In a 160 mm three-jaw chuck, this is the jaw that follows the scroll first. Heights are from the chuck's back, radii from its axis. Its slot is 18.4 mm wide up to 50 mm, 11 mm from there to 57 mm, and 18 mm up to the chuck's face at 62 mm. Below it turns a spiral of 8 mm pitch, with ridges 4 mm wide between heights 41.5 and 44.85 mm and between 38.7 and 60.7 mm radius; in the starting position they cross the slot at 44, 52 and 60 mm. The three jaws must meet on bars from 3 to 70 mm and also hold rings from inside. An estimated 7 kN presses on the jaw, at worst at its tip. Make 1,500 a year.

The jaw needs a hard surface and a tough core, so it is milled from 20MnCr5, case-hardened and ground.

Grooves in its sides run on the slot's narrow part and stop the jaw from lifting or tilting. Above them its 17.96 mm width guides it in the 18 mm slot.

Seven teeth, 3.8 mm thick, lie at 24 to 72 mm radius, so some stay in the spiral from closed to open. Their flanks are curved to clear both the largest and the smallest turn. If one tooth took all the load, shear would be about 110 MPa.

The nose is bevelled at 120 degrees with a 3 mm flat, which lets three jaws close to a 1.7 mm bar. Two steps, at 35 and 58 mm radius, face outward to hold rings. Each has a relief at its foot for the grinding wheel.

CAD program (CadQuery, mm):

```python
"""First jaw."""

from math import pi, radians, sqrt, tan
import cadquery as cq

RUN = 0.04
CHUCK_D = 160
CHUCK_HUB_D = 72
JAW_W = 18
JAW_WEB = 10.4
RIB_Z = (50, 57)
JAW_Z, JAW_NOSE_R, JAW_NOSE_W, JAW_RISERS, JAW_TREADS, LAND_W, LAND_H = 45, 13.5, 3, (58, 35), (69, 78, 87), 12.5, 0.4
UNDERCUT, NICK_W, NICK_DEEP, NICK_PITCH, NICKS = 2, 1.5, 1, 4.5, 6
JAW_TEETH, JAW_TOOTH_W, JAW_TOOTH_H = 7, 3.8, 3
SCROLL_D = 126
SCROLL_PITCH = 8
JAW_CLOSES = JAW_NOSE_R - JAW_NOSE_W / 2 / tan(radians(60))


def slab(xs, ys, zs):
    return cq.Workplane("XY", origin=(xs[0], ys[0], zs[0])).box(
        xs[1] - xs[0], ys[1] - ys[0], zs[1] - zs[0], centered=False
    )


def spiral_r(angle):
    """Radius of the middle of the scroll's ridge."""
    return CHUCK_HUB_D / 2 + SCROLL_PITCH * angle / 360


def jaw_plan():
    """The nose is bevelled at 120 degrees, so that the three jaws close on a small bar."""
    half = (JAW_W - RUN) / 2
    side = [(JAW_NOSE_R, JAW_NOSE_W / 2), (JAW_CLOSES + half / sqrt(3), half), (CHUCK_D, half)]
    return cq.Workplane("XY").polyline([(x, -y) for x, y in side] + side[::-1]).close()


def jaw_flanks(number):
    """Three points on the hollow and on the round flank of each tooth, curved to clear the spiral's largest and smallest turn."""
    def arc(x, r):
        return [(x - r + sqrt(r**2 - (y - SCROLL_PITCH / 2 / pi) ** 2), y) for y in (-JAW_W / 2 - 3, 0, JAW_W / 2 + 3)]

    middles = [spiral_r(120 * (number - 1)) + (k - 1.5) * SCROLL_PITCH for k in range(JAW_TEETH)]
    half = JAW_TOOTH_W / 2
    return [(arc(x - half, SCROLL_D / 2), arc(x + half, CHUCK_HUB_D / 2)) for x in middles]


number = 1

# Radius and z of the stepped section; the steps rise toward the nose
corners = [(0, JAW_TREADS[-1]), (0, JAW_Z), (CHUCK_D / 2, JAW_Z), (CHUCK_D / 2, JAW_TREADS[0])]
for r, tread, top in zip(JAW_RISERS, JAW_TREADS, JAW_TREADS[1:]):
    floor = tread + LAND_H
    land, relief = r + LAND_W, r - UNDERCUT
    corners += [(land, tread), (land, floor), (relief, floor), (relief, floor + NICK_W), (r, floor + NICK_W), (r, top)]

jaw = (
    cq.Workplane("XZ")
    .polyline([(-r, z) for r, z in corners])
    .close()
    .revolve(360, (0, 0, 0), (0, 1, 0))
)

teeth = cq.Workplane("XY", origin=(0, 0, JAW_Z))
for hollow, bulge in jaw_flanks(number):
    teeth = (
        teeth.moveTo(*hollow[0])
        .threePointArc(hollow[1], hollow[2])
        .lineTo(*bulge[2])
        .threePointArc(bulge[1], bulge[0])
        .close()
    )
jaw = jaw.union(teeth.extrude(-JAW_TOOTH_H))
jaw = jaw.intersect(jaw_plan().extrude(JAW_TREADS[-1]))

for ys in ((-JAW_W, -JAW_WEB / 2), (JAW_WEB / 2, JAW_W)):
    jaw = jaw.cut(slab((0, CHUCK_D), ys, (RIB_Z[0] - RUN / 2, RIB_Z[1] + RUN / 2)))
for k in range(NICKS):
    z = JAW_TREADS[-1] - NICK_PITCH * (k + 1)
    jaw = jaw.cut(slab((0, JAW_NOSE_R + NICK_DEEP), (-JAW_W, JAW_W), (z, z + NICK_W)))

result = jaw
```
